A magnet under an air shower's ceiling locks the door. The ceiling is only 1.21 mm sheet, so this part, standing on it inside the roof, must carry the magnet's load into the roof's end wall. Datum: midway between the magnet's two front screws, on the ceiling's top face.
- Four M5 screws come up from below at ±70 mm across, two in line with the datum and two 43 mm further in.
- End wall's inner face: 62.7 mm toward the door, with a small bend at its foot.
- The magnet hangs on a packer whose front edge is 12 mm toward the door from the datum.
- Load: 1800 N toward the door, 44 mm below the datum.
- The magnet's lead rises at the datum through a bush with a 14 mm flange, which stands 4 mm above the ceiling.
- Height available: 96 mm, under the roof's rim.
- The screws are tightened from below with the roof closed.
- 600 a year.

The magnet pulls below its fixing, so it tips as well as slides. Round the packer's front edge the two rear screws take about 700 N each. On the bare ceiling that would bow the sheet.

The saddle is a U folded from 3.04 mm stainless 304. For the same load its floor sees a sixth of the bending stress of 1.21 mm sheet, since (3.04 / 1.21)² = 6.3. The screws enter pressed-in nuts, each 12 mm from an upright cheek, so the floor has little span to bend over.

The cheeks meet the end wall 92 mm high, where they are welded, and slope to 30 mm at the rear, where the bending is least. At the packer's front edge they are 71 mm high: 1400 N × 55 mm on 2 × 3.04 × 71² / 6 = 5100 mm³ gives 15 MPa.

Small notches clear the roof's bend. A 20 mm hole leaves 3 mm round the bush, whose flange stands 1 mm higher than the saddle's floor, so the lead never touches the saddle's edge.

The model, in build123d:

```python
"""Lock saddle."""

import math
from functools import cache
from build123d import *

SKIN = 1.21
STAND_T = 3.04
CLINCH_HOLE = {3: 4.2, 4: 5.4, 5: 6.4, 6: 8.7}
BEND_ROOM = 2  # where one piece stands in the fold of another
DEPTH = 1000
FACE_Y = DEPTH / 2
LEAF_T = 38.1
DOOR_GASKET_GAP = 2.8
STOP_Y = -FACE_Y + LEAF_T + DOOR_GASKET_GAP
FRAME_SCREW_Y = 23
PACKER_ROW = 43
MAGNET_SCREWS = (-70, 70)
HEAD_Y = STOP_Y + FRAME_SCREW_Y
SADDLE_W, SADDLE_H, SADDLE_HEEL, SADDLE_TIP = 170, 92, 60, 15
LEAD_HOLE = 10
CUT = Mode.SUBTRACT


def span(size, middle=0):
    return middle - size / 2, middle + size / 2


def outline(plane, corners):
    """A closed sketch through (u, v) or (u, v, radius)."""
    points = [Vector(c[0], c[1]) for c in corners]
    turns = []
    for k, (point, corner) in enumerate(zip(points, corners)):
        radius = corner[2] if len(corner) > 2 else 0
        back, on = (points[k - 1] - point).normalized(), (points[(k + 1) % len(points)] - point).normalized()
        if radius:
            half = math.acos(back.dot(on)) / 2
            leg = radius / math.tan(half)
            turns.append([point + back * leg, point + (back + on).normalized() * (radius / math.sin(half) - radius), point + on * leg])
        else:
            turns.append([point])
    with BuildSketch(plane) as sketch:
        with BuildLine():
            for before, turn in zip(turns[-1:] + turns, turns):
                Line(before[-1], turn[0])
                if len(turn) > 1:
                    ThreePointArc(*turn)
        make_face()
    return sketch.sketch


def folded(plane, path, t):
    """The section of a sheet that lies on the left of a path. Inside radii are t, or a corner's third number."""
    points = [Vector(p[0], p[1]) for p in path]
    ways = [(b - a).normalized() for a, b in zip(points, points[1:])]
    near, far = [], []
    for k, (point, corner) in enumerate(zip(points, path)):
        a, b = ways[max(k - 1, 0)], ways[min(k, len(ways) - 1)]
        across = point + Vector(-a.Y - b.Y, a.X + b.X) * (t / (1 + a.dot(b)))
        inside, turn = corner[2] if len(corner) > 2 else t, a.cross(b).Z
        radii = (0, 0) if abs(turn) < 1e-9 else (inside + t, inside) if turn > 0 else (inside, inside + t)
        near.append((point.X, point.Y, radii[0]))
        far.append((across.X, across.Y, radii[1]))
    return outline(plane, near + far[::-1])


def prism(sketch, axis, ends, mode=Mode.ADD):
    """Extrudes a sketch that lies on a main plane from one place on the axis to another."""
    way = Vector(*(float(axis == a) for a in "XYZ"))
    extrude(sketch.moved(Location(way * ends[0])), amount=ends[1] - ends[0], dir=way, mode=mode)


def block(x, y, z, mode=Mode.ADD):
    with Locations((sum(x) / 2, sum(y) / 2, sum(z) / 2)):
        Box(abs(x[1] - x[0]), abs(y[1] - y[0]), abs(z[1] - z[0]), mode=mode)


def bosses(axis, points, d, ends, mode=Mode.ADD):
    """Cylinders along an axis; the points give the two other coordinates in the order x, y, z."""
    k = "XYZ".index(axis)
    with Locations(*[(*p[:k], sum(ends) / 2, *p[k:]) for p in points]):
        Cylinder(d / 2, abs(ends[1] - ends[0]), rotation=[(0, 90, 0), (90, 0, 0), (0, 0, 0)][k], mode=mode)


def holes(axis, points, d, ends):
    bosses(axis, points, d, ends, CUT)


CENTRE = [(0, 0)]
LOCK_FIXINGS = [(x, y) for y in (0, PACKER_ROW) for x in MAGNET_SCREWS]


@cache
def make_lock_saddle():
    """Stands on the ceiling over a lock's four screws; its two cheeks take the pull on a locked door into the roof's wall."""
    (left, right), face, floor = span(SADDLE_W), SKIN - FACE_Y - HEAD_Y, (0, STAND_T)
    with BuildPart() as saddle:
        prism(folded(Plane.XZ, [(left, SADDLE_H), (left, 0), (right, 0), (right, SADDLE_H)], STAND_T), "Y", (face, SADDLE_HEEL))
        prism(outline(Plane.YZ, [(face + SADDLE_TIP, SADDLE_H), (SADDLE_HEEL, 2 * SADDLE_TIP), (SADDLE_HEEL, SADDLE_H)]), "X", (left, right), CUT)
        block((left, right), (face, face + BEND_ROOM), (0, 3 * STAND_T), CUT)  # clears the roof's bend
        holes("Z", LOCK_FIXINGS, CLINCH_HOLE[5], floor)
        holes("Z", CENTRE, 2 * LEAD_HOLE, floor)
    return saddle.part


result = make_lock_saddle()
```
